At the top of a knee damper's cylinder, one part has to centre the 10 mm piston rod, hold its seal and close off the oil. It sits between the end of the cylinder liner, which is the datum and has a 22 mm bore, and the flat roof of the surrounding barrel, 11 mm above and 27 mm in bore. The piston stops 4.5 mm below the datum, and the liner's two oil ports, which must stay open, begin 2.35 mm below it. Into the part go a lined bush, 12 mm outside and 7 mm long, a rod seal of 10 x 18 x 5 mm next to the roof, and a 24 x 1.5 mm O-ring against the barrel. Oil below it can reach 16 MPa, and the rod strokes 46 mm at up to 0.2 m/s. The annual need is 1,500.

Rod, liner and barrel must share one axis, or the bush and seal wear on one side. So one turned piece in 7075 does all the centring: a spigot of 21.92 mm enters the liner by 2 mm, and the 26.94 mm outside fits the barrel. Both, and the bush's seat, are cut in one chucking.

The body is 11 mm long, so liner and barrel roof clamp it and it needs no fastener. Under 16 MPa it is pushed against the roof, which carries the force.

The bush's bore is 11.97 mm for a press fit. It runs down through the spigot, which gives the 7 mm bush its length. Above it an 18 mm pocket, 5.5 mm deep, leaves the 5 mm rod seal 0.5 mm of room. The O-ring's groove lies 3.5 mm above the datum, below that pocket, where the wall is thickest, and squeezes the ring to 1.2 mm.

The part in build123d (millimetres):

```python
"""Rod guide."""

from build123d import *

PRESS = 0.03  # interference of bearings, bushes and dowels
BORE = 22
ROD_D = 10
LINER_TOP = 121
BARREL_BORE = 27
BARREL_ROOF = 132
GUIDE_SPIGOT, GUIDE_GROOVE, ROD_SEAL_D, ROD_SEAL_H = 2, 3.5, 18, 5
GUIDE_BUSH = (ROD_D, 12, 7)
GROOVE_W = 2
GROOVE_DEPTH = 1.2
UNDER = (Align.CENTER, Align.CENTER, Align.MAX)


def outline(corners, plane=Plane.XY):
    """A sketch through corners (x, y) or (x, y, radius)."""
    with BuildSketch(plane, mode=Mode.PRIVATE) as sketch:
        Polygon(*[corner[:2] for corner in corners], align=None)
        for x, y, radius in (corner for corner in corners if len(corner) == 3):
            fillet(sketch.vertices().sort_by_distance((x, y, 0))[0], radius)
    return sketch.sketch


def turn(corners, mode=Mode.ADD):
    """Revolves a half section of (radius, z) about z."""
    revolve(outline(corners, Plane.XZ), Axis.Z, mode=mode)


def bore(d, z0, z1, *places, mode=Mode.SUBTRACT):
    """A round hole from z0 to z1 along the z of each place."""
    with Locations(*(places or [(0, 0, 0)])), Locations((0, 0, (z0 + z1) / 2)):
        Cylinder(d / 2, abs(z1 - z0), mode=mode)


def lead_in(d, z, size, *places, up=1):
    """A 45 degree chamfer in the mouth of a hole that opens up (1) or down (-1) at z."""
    with Locations(*(places or [(0, 0, 0)])), Locations(Pos(0, 0, z) * Rot(90 - 90 * up, 0, 0)):
        Cone(d / 2 - 0.2, d / 2 + size, size + 0.2, align=UNDER, mode=Mode.SUBTRACT)


def groove(d, z, width=GROOVE_W, depth=GROOVE_DEPTH):
    """A groove round a diameter d, with its middle at z."""
    turn([(d / 2 - depth, z - width / 2), (d / 2 + 1, z - width / 2), (d / 2 + 1, z + width / 2), (d / 2 - depth, z + width / 2)], Mode.SUBTRACT)


r, spigot, top = (BARREL_BORE - 0.06) / 2, (BORE - 0.08) / 2, BARREL_ROOF - LINER_TOP
with BuildPart() as guide:
    turn([(0, -GUIDE_SPIGOT), (spigot - 0.5, -GUIDE_SPIGOT), (spigot, 0.5 - GUIDE_SPIGOT), (spigot, 0), (r, 0), (r, top - 0.8), (r - 0.8, top), (0, top)])
    bore(GUIDE_BUSH[1] - PRESS, -GUIDE_SPIGOT, top)
    bore(ROD_SEAL_D, top - ROD_SEAL_H - 0.5, top)
    lead_in(GUIDE_BUSH[1], top - ROD_SEAL_H - 0.5, 0.3)
    groove(BARREL_BORE, GUIDE_GROOVE)

result = guide.part
```
